Design the paint cup of a gravity-feed spray gun. Heights run along its axis from the gun's boss face; in use the axis leans back 23 degrees.

- Contents: 600 ml with the gun level, draining to the outlet.
- Outlet: a steel connector becomes part of the cup. It is 19 mm in diameter from 0 to 6 mm, with a groove 17 mm in diameter from 2 to 4 mm, and 23 mm from 6 to 8 mm; its bore is 11 mm.
- Lid: seals with a 60° cone, 47.2 mm in radius at 145 mm. Its skirt is 54.2 mm in radius inside. Six thread lugs of 18 mm lead, each 24 degrees long, reach in to 53.25 mm and pull up on flanks sloping 25 degrees, at about 142 mm.
- The lid goes on with a 30 degree twist.
- Washed with ketones and esters.
- 20,000 a year.

At 23 degrees of lean the paint reaches the low lip early: 46.7 mm × tan 23° = 20 mm of average depth, or 136 ml, is lost. The cup therefore holds about 785 ml to the brim, which leaves about 650 ml with the gun level.

The conical floor rises at 34 degrees, so even on the low side it still falls 11 degrees toward the outlet. A large radius joins it to the wall.

PP resists the thinners and moulds cheaply in quantity, directly round the connector, whose groove it fills. The wall is 1.8 mm, and the sides open by 1 degree so that the cup leaves its mould.

The rim is 53 mm in radius, and the lid's lugs pass it with 0.25 mm to spare. Six lugs on it reach 54.1 mm and overlap the lid's by 0.85 mm. A chamfer in the mouth receives the sealing cone.

The part in CadQuery (millimetres):

```python
"""Cup."""

import math
import cadquery as cq


def cone(d, angle=118):
    """The length of a point of that angle."""
    return d / 2 / math.tan(math.radians(angle / 2))


CUP_WALL, CUP_R, CUP_TOP, RIM_R, RIM = 1.8, 48.5, 145, 53, 2
LUGS = 6
LUG_R = 54.1
LUG_ARC = 24
LUG_FOOT = 142
LID_LEAD = 18
MOUTH, MOUTH_ANGLE = 0.5, 60  # the thread draws the lid's cone into this chamfer
NECK_R, THROAT_R, BOWL_NECK, BOWL_BELLY = 11.3, 7.3, (15.3, 10.8, 18), (46.5, 32, 36)  # the last two: corners with their radii
CONNECTOR_BORE = 11
CONNECTOR = [(14, -11), (16, -10), (16, 0), (19, 0), (19, 6), (23, 6), (23, 8)]  # its shoulder seals on the boss, its flange is knurled
CONNECTOR_GROOVES = [(14, -2.3, 0), (17, 2, 4)]  # diameter, start, end


def revolved(outline, grooves=()):
    """A turned blank from its (diameter, z) corners, less its grooves."""
    points = [(0, outline[0][1]), *[(d / 2, z) for d, z in outline], (0, outline[-1][1])]
    blank = cq.Workplane("XZ").polyline(points).close().revolve(360, (0, 0, 0), (0, 1, 0))
    for d, start, end in grooves:
        ring = cq.Workplane("XY", origin=(0, 0, start)).circle(d / 2 + 20).circle(d / 2).extrude(end - start)
        blank = blank.cut(ring)
    return blank


def rounded(rows):
    """An outline from its corners (x, y, radius)."""
    corners = [cq.Vector(x, y, 0) for x, y, _ in rows]
    outline = cq.Sketch().face(cq.Wire.makePolygon(corners, close=True))
    for x, y, r in rows:
        if r > 0:
            outline = outline.vertices(cq.selectors.NearestToPointSelector((x, y, 0))).fillet(r).reset()
    return outline


def make_cup_connector():
    return revolved(CONNECTOR, CONNECTOR_GROOVES).faces(">Z").workplane().hole(CONNECTOR_BORE)


def lugs(section):
    """The lengths of the lid's thread, from a (radius, height) section."""
    path = cq.Wire.makeHelix(LID_LEAD, LID_LEAD * LUG_ARC / 360, LUG_R, center=cq.Vector(0, 0, LUG_FOOT))
    lug = cq.Workplane("XZ").polyline(section).close().sweep(cq.Workplane(obj=path), isFrenet=True)
    lug = lug.intersect(cq.Workplane("XY").circle(2 * LUG_R).extrude(CUP_TOP - 0.3))
    return [lug.rotate((0, 0, 0), (0, 0, 1), (k + 0.5) * 360 / LUGS - LUG_ARC / 2) for k in range(LUGS)]


def flank(r):
    """A point of the face on which the threads of cup and lid bear."""
    return r, LUG_FOOT - (LUG_R - r) * math.tan(math.radians(25))


def mouth(z):
    """A point of the cone on which the lid seals."""
    return CUP_R - CUP_WALL + MOUTH + (z - CUP_TOP) * math.tan(math.radians(MOUTH_ANGLE / 2)), z, 0


(belly_r, belly_z, belly), w = BOWL_BELLY, CUP_WALL
outside = [(THROAT_R, 0, 0), (NECK_R, 0, 0), BOWL_NECK, BOWL_BELLY, (CUP_R, CUP_TOP - RIM, 1), (RIM_R, CUP_TOP - RIM, 0), (RIM_R, CUP_TOP, 0)]
inside = [mouth(CUP_TOP), mouth(CUP_TOP - cone(2 * MOUTH, MOUTH_ANGLE)), (belly_r - w, belly_z + 0.55 * w, belly - w), (10, 9.7, 4), (THROAT_R + 0.2, 9.5, 0), (THROAT_R, 7, 0)]
root = flank(RIM_R - 0.3)
cup = cq.Workplane("XZ").placeSketch(rounded(outside + inside)).revolve(360, (0, 0, 0), (0, 1, 0))
for lug in lugs([(RIM_R - 1.5, CUP_TOP), (RIM_R - 1.2, root[1]), root, flank(LUG_R), (LUG_R, CUP_TOP)]):
    cup = cup.union(lug)
cup = cup.cut(make_cup_connector())

result = cup
```
